An echo sounder's head sits at the end of a swinging arm under an amphibious vehicle. We need the piece between the two.

The datum is the centre of the arm's square-cut end, an aluminium bar of 30 x 20 mm. The head looks straight on along the arm. It is 100 mm in diameter, 52 mm long and weighs 0.9 kg. Its back is flat, with four M6 threads, 14 mm deep, on a 72 mm circle about the arm's centreline. The circle may be turned to any angle.

The head must be replaceable without disturbing the arm. When it hits something, the arm's drive gives way at about 50 N, measured at the head's far end. The joint works under water and in slurry. Ten a year.

This is a flange for the arm's end. A disc laser-cut from 6 mm 6061-T6 does it, welded to the bar of the same kind. It is 100 mm in diameter, so it backs the whole head and leaves no edge to catch weed.

Four 6.6 mm holes lie on the 72 mm circle, turned 45 degrees to the bar's sides. That puts them 25.5 mm from each centreline. A screw head 10 mm wide then clears the bar's corner by 14 mm, which leaves room for the weld and the key. M6 x 16 screws pass the 6 mm plate and reach 10 mm into the head's 14 mm threads.

Strength is no issue. 50 N at 58 mm from the arm's end is 2.9 N m, about 5 MPa across the disc. The thickness is there to stay flat under welding.

The model, in CadQuery:

```python
"""Sonar pad."""

import cadquery as cq

PLATE_T = 6
SONAR_D = 100
SONAR_PCD = 72
CLEAR = {3: 3.4, 4: 4.5, 5: 5.5, 6: 6.6, 8: 9, 10: 11, 12: 13.5, 16: 17}

result = (
    cq.Workplane("XY")
    .circle(SONAR_D / 2)
    .polarArray(SONAR_PCD / 2, 45, 360, 4)
    .circle(CLEAR[6] / 2)
    .extrude(PLATE_T)
)
```
